- Connects one end of a potentiometer's resistive track to the circuit board.
- Datum: shaft axis; wafer's printed face z = 0; board towards -x.
- Wafer: 0.4 mm thick, with a plated 0.8 mm hole at x -4.65, y 1.5. The joint there is soldered.
- Board: face at x -6.5, 1.6 thick, 1 mm hole centred at y 2.5, z 0.125.
- Resin is moulded round everything between the wafer and x -6.2, and must hold the terminal when the pin is pushed.
- Next terminal: its metal reaches y 0.55 inside the resin.
- Duty: under 2 mA at 10 V; lead-free soldering.
- 4,000,000 a year.

One strip of 0.25 mm C260 brass can be pin, anchor and wafer joint together, stamped in a progressive die and tinned for soldering.

The pin is 0.9 mm wide. Its diagonal is 0.93 mm, so it enters a 1 mm hole closely. It runs 3.5 mm past the board's face, which leaves 1.9 mm below a 1.6 mm board, and narrows to 0.3 mm over the last 0.8 mm to find the hole.

Pin and wafer hole are 1 mm apart across the part. A head 2.1 mm wide and 0.7 long bridges that step, and its shoulders lock in the resin. It starts at y 0.95, so 0.4 mm of resin separates it from the next terminal.

A tang 0.5 mm wide goes through the wafer's hole and folds flat against the back. Its inside bend radius is 0.2 mm, half the wafer's thickness, so the fold closes on the laminate and grips it before soldering.

The part in FreeCAD (millimetres):

```python
"""Left terminal."""

import math
import FreeCAD as App
import Part
from FreeCAD import Vector

BOARD_X = -6.5
PIN_W = 0.9
PIN_T = 0.25
PIN_L = 3.5
PIN_PITCH = 2.5
POINT_W, POINT_L = 0.3, 0.6
HEAD_X, HEAD_L, HEAD_SIDE = -5.8, 0.7, 0.55
CLINCH_X = -4.65
CLINCH_Y = 1.5
TANG_W = 0.5
TANG_FOOT = 0.6
PIN_TIP_X = BOARD_X - PIN_L
HOOK_X = CLINCH_X - PIN_T
WAFER_T = 0.4
BEND_R = WAFER_T / 2

# Pointed pin and the head that locks it in the resin
half = PIN_W / 2
slope = math.atan2(half - POINT_W / 2, POINT_L)
round_x = PIN_TIP_X + POINT_L + PIN_W * math.tan(slope / 2)
round_y = half - PIN_W
start_x, start_y = round_x - PIN_W * math.sin(slope), round_y + PIN_W * math.cos(slope)
mid_x, mid_y = round_x - PIN_W * math.sin(slope / 2), round_y + PIN_W * math.cos(slope / 2)
point = Part.makePolygon([
    Vector(start_x, start_y, 0),
    Vector(PIN_TIP_X, POINT_W / 2, 0),
    Vector(PIN_TIP_X, -POINT_W / 2, 0),
    Vector(start_x, -start_y, 0),
])
lower_round = Part.Arc(
    Vector(start_x, -start_y, 0), Vector(mid_x, -mid_y, 0), Vector(round_x, -half, 0)
).toShape()
shank = Part.makePolygon([
    Vector(round_x, -half, 0),
    Vector(HEAD_X, -half, 0),
    Vector(HEAD_X, half, 0),
    Vector(round_x, half, 0),
])
upper_round = Part.Arc(
    Vector(round_x, half, 0), Vector(mid_x, mid_y, 0), Vector(start_x, start_y, 0)
).toShape()
outline = Part.Wire(point.Edges + [lower_round] + shank.Edges + [upper_round])
pin = Part.Face(outline).extrude(Vector(0, 0, PIN_T))
pin.translate(Vector(0, PIN_PITCH, 0))

head = Part.makeBox(
    HEAD_L, PIN_PITCH - CLINCH_Y + 2 * HEAD_SIDE, PIN_T,
    Vector(HEAD_X, CLINCH_Y - HEAD_SIDE, 0),
)

# Neck, bend and tang
outer_r = BEND_R + PIN_T
hook_y = CLINCH_Y - TANG_W / 2
neck = Part.makePolygon([
    Vector(HOOK_X, hook_y, PIN_T),
    Vector(HEAD_X + HEAD_L, hook_y, PIN_T),
    Vector(HEAD_X + HEAD_L, hook_y, 0),
    Vector(HOOK_X, hook_y, 0),
])
inner_bend = Part.Arc(
    Vector(HOOK_X, hook_y, 0),
    Vector(HOOK_X + BEND_R, hook_y, -BEND_R),
    Vector(HOOK_X, hook_y, -2 * BEND_R),
).toShape()
tang = Part.makePolygon([
    Vector(HOOK_X, hook_y, -2 * BEND_R),
    Vector(HOOK_X - TANG_FOOT, hook_y, -2 * BEND_R),
    Vector(HOOK_X - TANG_FOOT, hook_y, -2 * BEND_R - PIN_T),
    Vector(HOOK_X, hook_y, -2 * BEND_R - PIN_T),
])
outer_bend = Part.Arc(
    Vector(HOOK_X, hook_y, -2 * BEND_R - PIN_T),
    Vector(HOOK_X + outer_r, hook_y, -BEND_R),
    Vector(HOOK_X, hook_y, PIN_T),
).toShape()
profile = Part.Wire(neck.Edges + [inner_bend] + tang.Edges + [outer_bend])
hook = Part.Face(profile).extrude(Vector(0, TANG_W, 0))

result = pin.fuse(head).fuse(hook).removeSplitter()
Part.show(result)
```
